- What it does: covers the live part of a motor drive board inside a control box, so that hands and loose wires stay off it.
- The board lies in a metal tray. Datum: the middle of the tray's base, x along its length.
- The board is 130 x 86 mm and sits in the middle of the tray, its upper face 9.6 mm above the base. The tray is screwed to an upright wall, with +y up.
- The tray is 140 mm long outside and 94 mm wide. Its two ends stand 44 mm high; its long sides are open.
- Each end has two M3 nuts at y = -32 and +4 mm, 36 mm above the base, for screws from outside.
- Screw terminals stand in a row at y = +36 mm. They must stay open to a screwdriver and to wires.
- Wiring crosses from 60 mm above the base.
- Load: a push by hand while the box is being wired.
- The board gives off heat; the air is dry but may carry metal dust.
- Needed: 1,000 a year.

The tray already closes two ends, and the lid closes the top and the long sides over the part that it covers. It is a sheet of 0.8 mm stainless 304, cut by laser, with a skirt folded down at each end and a slotted flange along each long edge. Stainless sheet needs no paint.

The skirts are 16 mm deep and lie outside the tray's ends. They reach past the nuts, 36 mm up, and carry two 3.4 mm holes each for the M3 screws. The top sits 0.8 mm above the tray's ends, so the screws set its place and the bends do not catch. Its outside is 45.6 mm above the base, well under the wiring.

Across the tray, the lid runs from the rear edge at y = -47 to y = +14 mm. That covers most of the board and stops 22 mm short of the terminal row. Warm air rises through the slots in the two flanges, about 680 mm2 in each. Metal dust can also get in there, which the control box has to limit. The brief gives no figure for the heat, so the board's temperature at full load still has to be measured with the lid on.

A plain strip across the tray's ends leaves a gap of 35 mm between board and lid on each long side, enough for fingers and wires to reach live parts. So a flange is folded down from each long edge, 136 mm long to pass between the tray's ends with 0.5 mm to spare at each. At y = -47 it is 43 mm deep, 3.2 mm beside the board and 1.1 mm off the tray's floor. At y = +14 it is 30 mm deep and ends 6 mm above the board, as bare metal further down would come too near the live tracks. A strip of 0.5 mm polyester film, 136 x 12 mm, is glued along the outside of that flange's lower edge and closes these 6 mm down to the board.

Each flange has 43 slots of 16 x 1 mm for the air. They keep out the box's 1.8 mm wires, and also their stripped ends of about 1.1 mm. The top and the skirts stop 2 mm short of the flanges' outer faces, so that the bends end free.

The board's designer is asked to keep parts out of the strip from y = +8 to +19 mm, where the film stands and a tall live part would come within 5 mm of the flange's bare metal, and live tracks and parts 3 mm away from the edge at y = -43, as a hard push can bend the deep flange against it. On the terminals' side the board stays open, and a loose wire can still slip under it. Insulating lacquer is asked for there and on the whole underside. It is no guard against touch, so the box must be unplugged while hands are in it. The board's capacitors stay charged for a while after that, so a meter must first show that they have run down.

The part in CadQuery (millimetres):

```python
"""Drive lid. It leaves the terminals open."""

import cadquery as cq

THREAD = {3: (0.5, 2.5, 3.4), 4: (0.7, 3.3, 4.5), 5: (0.8, 4.2, 5.5), 6: (1, 5, 6.6), 8: (1.25, 6.8, 9)}
CLEAR = {d: sizes[2] for d, sizes in THREAD.items()}
BOARD_L = 130
BOARD_W = 86
TRAY_L = BOARD_L + 10
TRAY_W = BOARD_W + 8
TRAY_H = 44
TRAY_T = 1.5
LID_T, LID_SKIRT, LID_TO = 0.8, 16, 14
LID_SCREW_YS, LID_SCREW_Z = (-32, 4), TRAY_H - 8
LID_FLANGES = (43, 30)  # depths at the rear and toward the terminals, where a glued film closes the last 6 to the board
LID_FLANGE_L = TRAY_L - 2 * TRAY_T - 1  # passes between the tray's ends
LID_CORNER = 2  # top and skirts stop short of the flanges' outer faces, so that the bends end free
VENT_L, VENT_W, VENT_PITCH, VENTS, VENT_DOWN = 16, 1, 3, 43, 14  # slots in each flange; the last: their middle, below the lid's top


def folded(workplane, corners, thickness, radius):
    """The section of a folded strip, from the corners of its outside, which run counterclockwise."""
    (right, right_end), (_, top), (left, _), (_, left_end) = corners
    outer = radius + thickness
    return (
        workplane.moveTo(right, right_end)
        .lineTo(right, top - outer)
        .tangentArcPoint((right - outer, top), relative=False)
        .lineTo(left + outer, top)
        .tangentArcPoint((left, top - outer), relative=False)
        .lineTo(left, left_end)
        .lineTo(left + thickness, left_end)
        .lineTo(left + thickness, top - outer)
        .tangentArcPoint((left + outer, top - thickness), relative=False)
        .lineTo(right - outer, top - thickness)
        .tangentArcPoint((right - thickness, top - outer), relative=False)
        .lineTo(right - thickness, right_end)
        .close()
    )


LID_X, LID_TOP = TRAY_L / 2 + LID_T, TRAY_H + 2 * LID_T

skirt = LID_TOP - LID_SKIRT
skirts = [(LID_X, skirt), (LID_X, LID_TOP), (-LID_X, LID_TOP), (-LID_X, skirt)]
lid = folded(
    cq.Workplane("XZ", origin=(0, LID_CORNER - TRAY_W / 2, 0)), skirts, LID_T, LID_T
).extrude(-(TRAY_W / 2 + LID_TO - 2 * LID_CORNER))

flanges = [(LID_TO, LID_TOP - LID_FLANGES[1]), (LID_TO, LID_TOP), (-TRAY_W / 2, LID_TOP), (-TRAY_W / 2, LID_TOP - LID_FLANGES[0])]
lid = lid.union(folded(cq.Workplane("YZ"), flanges, LID_T, LID_T).extrude(LID_FLANGE_L / 2, both=True))

screws = (
    cq.Workplane("YZ")
    .pushPoints([(y, LID_SCREW_Z) for y in LID_SCREW_YS])
    .circle(CLEAR[3] / 2)
    .extrude(LID_X, both=True)
)
vents = (
    cq.Workplane("XZ", origin=(0, 0, LID_TOP - VENT_DOWN))
    .rarray(VENT_PITCH, 1, VENTS, 1)
    .slot2D(VENT_L, VENT_W, 90)
    .extrude(TRAY_W, both=True)
)

result = lid.cut(screws).cut(vents)
```
